The stopper is the fixed block that divides the round chamber of an air actuator and stops its vane. Origin: shaft axis, middle of the chamber; y points to the stopper.

- Chamber 34 bore, 31 long. Below the stopper turns a hub of 12.5 diameter.
- The vane is 6 thick over its rubber and must stop 180 degrees apart from touch to touch. Under air, play and the rubber's give take the swing into its band of 180 +4/0. The tolerance of the stop faces may shift it by ±0.9.
- A 5 mm steel pin runs the whole length at y = 12.2 and holds the stopper.
- A rubber frame 2.6 wide wraps it at x = 0. It needs floors at y = 7.55 and 15.7, and 1.3 at each end wall.
- Air enters through 1.8 mm holes at x = ±6.5, 1 mm from one end wall, and must reach the vane at its stop.

At 10 bar the vane presses with 3.9 N m, after a blow of up to 0.02 J. 5,000 a year; greased, 5 to 60 °C.

Two jobs pull apart here: the seal needs full length, the air needs a way past. So a column 10.5 wide runs 28.4 long and carries the seal's grooves, 3 wide, 0.9 deep toward the hub and 1.25 toward the bore. The wings beside it are only 24 long, which leaves 3.5 at each end for the air.

The stop faces lie at y = 3, half the vane's thickness. They meet the vane at a mean radius of 9.65, so 3.9 N m is about 400 N. With the vane pressed flat, a tolerance of ±0.07 on each face shifts the swing by up to 0.83 degree, within the 0.9 allowed. Under air the swing also grows: the stopper lifts about 0.05 to the bore, which adds some 0.6 degree over both stops, and the vane's rubber gives.

Acetal slides well and moulds to shape in a two-plate tool. To avoid thick lumps that sink, each wing is cored from both ends, down to a 2.5 web in the middle. The 0.7 degree draft makes the faces highest there, so the vane lands over the web, which carries the blow to the bore. The pin hole is 5.1 at its waist and opens toward both ends.

The part in FreeCAD (millimetres):

```python
"""Stopper."""

import math

import FreeCAD as App
import Part
from FreeCAD import Vector

DRAFT = 1
BORE_D = 34
CHAMBER_L = 31
PIN_D = 5
PIN_Y = 12.2
HUB_D, VANE_T = 12.5, 6  # over the rubber, whose moulded sleeve is the stopper seal's track
STOPPER_W, STOPPER_R, STOPPER_DRAFT = 25, BORE_D / 2 - 0.05, 0.7
HUB_GAP, VEE_X = 0.4, 6.8
COLUMN_W, COLUMN_SHOULDER = 10.5, 9.3
WING_L = 24  # the air passes over the ends of the wings
POCKET = [(5.5, 7), (7.5, 5), (10.4, 5), (10.4, 10.6), (5.5, 14)]  # cores out each wing
POCKET_R, GROOVE_R = 1, 0.3
WEB = 2.5  # between the two pockets of a wing, where the vane strikes first; it takes the blow to the bore
SEAL_GROOVE_W = 3
SEAL_DEPTH = 1.3
STOPPER_L = CHAMBER_L - 2 * SEAL_DEPTH
PIN_PLAY = 0.1
BLEND = 0.5


def drafted(length, draft=DRAFT):
    return length * math.tan(math.radians(draft))


def cored(d, low, parting, high, draft=DRAFT):
    """The room of a hole along z that two core pins form; it has the diameter d where they meet."""
    lower = Part.makeCone(d / 2 + drafted(parting - low, draft), d / 2, parting - low, Vector(0, 0, low))
    upper = Part.makeCone(d / 2, d / 2 + drafted(high - parting, draft), high - parting, Vector(0, 0, parting))
    return lower.fuse(upper)


def rounded(points, radius, z, grow=0):
    """A convex polygon at height z, counterclockwise, with round corners, then grown all round."""
    corners = [Vector(x, y, z) for x, y in points]
    arcs = []
    for i, corner in enumerate(corners):
        a = (corner - corners[i - 1]).normalize()
        b = (corners[(i + 1) % len(corners)] - corner).normalize()
        n1, n2 = Vector(a.y, -a.x, 0), Vector(b.y, -b.x, 0)
        middle = (n1 + n2).normalize()
        centre = corner - middle * (radius / middle.dot(n1))
        r = radius + grow
        angles = [math.degrees(math.atan2(n.y, n.x)) for n in (n1, n2)]
        arcs.append((Part.makeCircle(r, centre, Vector(0, 0, 1), *angles), centre + n1 * r, centre + n2 * r))
    edges = []
    for i, (arc, start, end) in enumerate(arcs):
        edges += [arc, Part.makeLine(end, arcs[(i + 1) % len(arcs)][1])]
    return Part.Wire(edges)


def both_ends(shape):
    return [shape, shape.mirror(Vector(0, 0, 0), Vector(0, 0, 1))]


def four(shape):
    """The shape on both sides and at both ends."""
    return both_ends(shape) + both_ends(shape.mirror(Vector(0, 0, 0), Vector(1, 0, 0)))


half, crest = STOPPER_W / 2, HUB_D / 2 + HUB_GAP
stop = VANE_T / 2
vee = VEE_X - (crest - stop)
roof = COLUMN_W / 2 - (COLUMN_SHOULDER - crest)


def stopper_section(z):
    """The outline of the stopper at height z, drawn in by its draft."""
    inset = drafted(z, STOPPER_DRAFT)
    shift = inset * math.tan(math.radians(22.5))  # along the flats, at the corners of the vee
    x, r = half - inset, STOPPER_R - inset
    side = math.sqrt(r**2 - x**2)
    low, high = stop + inset, crest + inset
    points = [
        (-x, side), (-x, low), (-VEE_X - shift, low), (-vee - shift, high),
        (vee + shift, high), (VEE_X + shift, low), (x, low), (x, side),
    ]
    points = [Vector(px, py, z) for px, py in points]
    edges = [Part.makeLine(p, q) for p, q in zip(points, points[1:])]
    edges.append(Part.Arc(points[-1], Vector(0, r, z), points[0]).toShape())
    return Part.Wire(edges)


pin_hole = cored(PIN_D + PIN_PLAY, -STOPPER_L / 2, 0, STOPPER_L / 2, STOPPER_DRAFT)

floor = rounded(POCKET, POCKET_R, WEB / 2)
mouth = rounded(POCKET, POCKET_R, WING_L / 2, drafted((WING_L - WEB) / 2))
pocket = Part.makeLoft([floor, mouth], True, True)
pocket = pocket.makeFillet(BLEND, [e for e in pocket.Edges if e.CenterOfMass.z < WEB / 2 + 0.01])
pockets = four(pocket)

outline = [
    (roof, 0), (roof, crest), (COLUMN_W / 2, COLUMN_SHOULDER),
    (COLUMN_W / 2, BORE_D), (BORE_D, BORE_D), (BORE_D, 0), (roof, 0),
]
airway = Part.Face(Part.makePolygon([Vector(x, y, WING_L / 2) for x, y in outline]))
airways = four(airway.extrude(Vector(0, 0, STOPPER_L / 2)))

upper, lower = both_ends(Part.makeLoft([stopper_section(0), stopper_section(STOPPER_L / 2)], True, True))
stopper = upper.fuse(lower)
# the wings are shorter than the column
for airway in airways:
    stopper = stopper.cut(airway)
for pocket in pockets:
    stopper = stopper.cut(pocket)
# grooves for the seal, toward the hub and toward the bore
for y in (HUB_D / 2, BORE_D / 2):
    w = SEAL_GROOVE_W / 2
    corners = [(-w, y - SEAL_DEPTH), (w, y - SEAL_DEPTH), (w, y + SEAL_DEPTH), (-w, y + SEAL_DEPTH)]
    groove = Part.makeLoft([
        rounded(corners, GROOVE_R, 0),
        rounded(corners, GROOVE_R, STOPPER_L / 2, drafted(STOPPER_L / 2, STOPPER_DRAFT)),
    ], True, True)
    for end in both_ends(groove):
        stopper = stopper.cut(end)
# the pin bears in the waist of its hole
stopper = stopper.cut(pin_hole.translated(Vector(0, PIN_Y, 0)))

result = stopper.removeSplitter()
Part.show(result)
```
